- Makes the earth connection when one busbar length is lowered onto another. It must touch before the live blades, which reach their jaws 26 mm before home.
- Heights count from the joint's middle. One part serves each side.
- It is carried by the upper length's spigot, whose outer side face has two halves. Each takes a 3 mm rivet, 55 mm up and 12 mm from mid-depth.
- The lower length's tongue slides up in the same plane as that face. At home its tip is 11 mm up; the top 14 mm leans inward by 2 mm. It too has two halves, which overlap in a band 10 mm wide at mid-depth. Two rivets on the middle line of that band join them; their heads are 5.2 mm across and stand 1.8 mm out toward the sleeve. Both halves need contact, with 30 N or more each.
- Outside both faces a sleeve wall stands 3.1 mm away.
- A rubber collar fills the gap above 66 mm.
- Indoors, and joined only a few times.
- 24,000 a year.

There is only 3.1 mm between tongue and sleeve, so I use a flat leaf that bows across the gap. It is tinned phosphor bronze, which is springy and conducts.

A 10 mm slit divides the 44 mm leaf into two fingers, 17 mm wide. Each presses on its own half of the tongue, and the slit spans the overlap and lets its rivet heads pass. The plate above joins both halves of the spigot through two 3.6 mm holes.

Each finger stands on the sleeve at two points 50 mm apart, and the tongue pushes the crest between them out by about 1.1 mm. For 0.8 mm sheet that gives 48 × 110,000 × 0.73 × 1.1 / 50³ ≈ 34 N.

The crest lies 30 mm below the joint's middle. Allowing for the tongue's lean, it touches about 34 mm before home, so earth leads the blades.

The leaf is blanked along the strip, so that its bends cross the grain, and is formed on a multi-slide.

CAD program (build123d, mm):

```python
"""Earth leaf."""

from build123d import *

WIDTH = 146
SLEEVE_H = 180
END_BACK = 68  # from a joint's middle to the casing's end
SIDES = (-1, 1)
CLEAR = 1
CASING_T = 0.6
INSIDE_X = WIDTH / 2 - CASING_T
SPIGOT_OUT = 22
CORNER_R = 1.5
SEAL_GAP = 2.5  # from casing to sleeve; the rubber collar seals in any gap from 1.9 to 3.2
SLEEVE_T = 0.8
SLEEVE_X = WIDTH / 2 + SEAL_GAP + SLEEVE_T
LEAF_T, LEAF_W, LEAF_SLIT, LEAF_R = 0.8, 44, 10, 4  # the joint's two earth leaves, each with two bowed fingers
LEAF_RIVET_Y, LEAF_RIVET_OUT, LEAF_HOLE, LEAF_EDGE = 12, 13, 3.6, 6  # one rivet in each half of the foot spigot
LEAF_CREST, LEAF_SPAN, LEAF_TOE_L, LEAF_TOE_H = 30, 50, 3, 0.6  # below the joint's middle: earth makes about 8 before the blades reach their jaws
LEAF_PRESS = 1.1  # a tongue pushes each bow so far toward the sleeve: 35 N a finger
LEAF_IN, LEAF_OUT, LEAF_RIVET_Z = INSIDE_X + LEAF_T / 2, SLEEVE_X - SLEEVE_T - LEAF_T / 2, END_BACK - LEAF_RIVET_OUT
LEAF_KNEE = END_BACK - SPIGOT_OUT - CLEAR
LEAF_FORK = LEAF_KNEE - LEAF_SLIT / 2
LEAF_PATH = [(LEAF_IN, LEAF_RIVET_Z + LEAF_EDGE), (LEAF_IN, LEAF_KNEE), (LEAF_OUT, LEAF_SPAN / 2 - LEAF_CREST), (LEAF_IN - LEAF_PRESS, -LEAF_CREST),
             (LEAF_OUT, -LEAF_SPAN / 2 - LEAF_CREST), (LEAF_OUT - LEAF_TOE_H, -LEAF_SPAN / 2 - LEAF_CREST - LEAF_TOE_L)]


def front(level=0):
    """An upright plane, so far toward the front."""
    return Plane.XZ.offset(level)


def sheet_along(path, thickness, plane=Plane.XY):
    """The section of a sheet whose middle follows the path."""
    with BuildSketch(plane) as section:
        for side in (Side.LEFT, Side.RIGHT):
            with BuildLine():
                add(path.edges())
                offset(amount=thickness / 2, side=side)
            make_face()
    return section.sketch


def bent(points, thickness, radius, plane=Plane.XY):
    """The section of a sheet that is bent at each point, with that inside radius."""
    with BuildLine() as path:
        FilletPolyline(*points, radius=radius + thickness / 2)
    return sheet_along(path.line, thickness, plane)


# Riveted across both halves of the foot spigot. Its bows stand on the sleeve's side and press on both halves of the next length's tongue
with BuildPart() as leaf:
    extrude(bent(LEAF_PATH, LEAF_T, LEAF_R, front()), LEAF_W / 2, both=True)
    with BuildSketch(Plane.YZ):
        with Locations((0, LEAF_FORK - SLEEVE_H / 2)):
            SlotOverall(SLEEVE_H, LEAF_SLIT, 90)
        with Locations(*[(s * LEAF_RIVET_Y, LEAF_RIVET_Z) for s in SIDES]):
            Circle(LEAF_HOLE / 2)
    extrude(amount=WIDTH, mode=Mode.SUBTRACT)
    ends = [e for e in leaf.edges() if abs(e.length - LEAF_T) < 0.01 and not LEAF_PATH[-1][1] + CLEAR < e.center().Z < LEAF_PATH[0][1] - CLEAR]
    fillet(ends, CORNER_R)

result = leaf.part
```
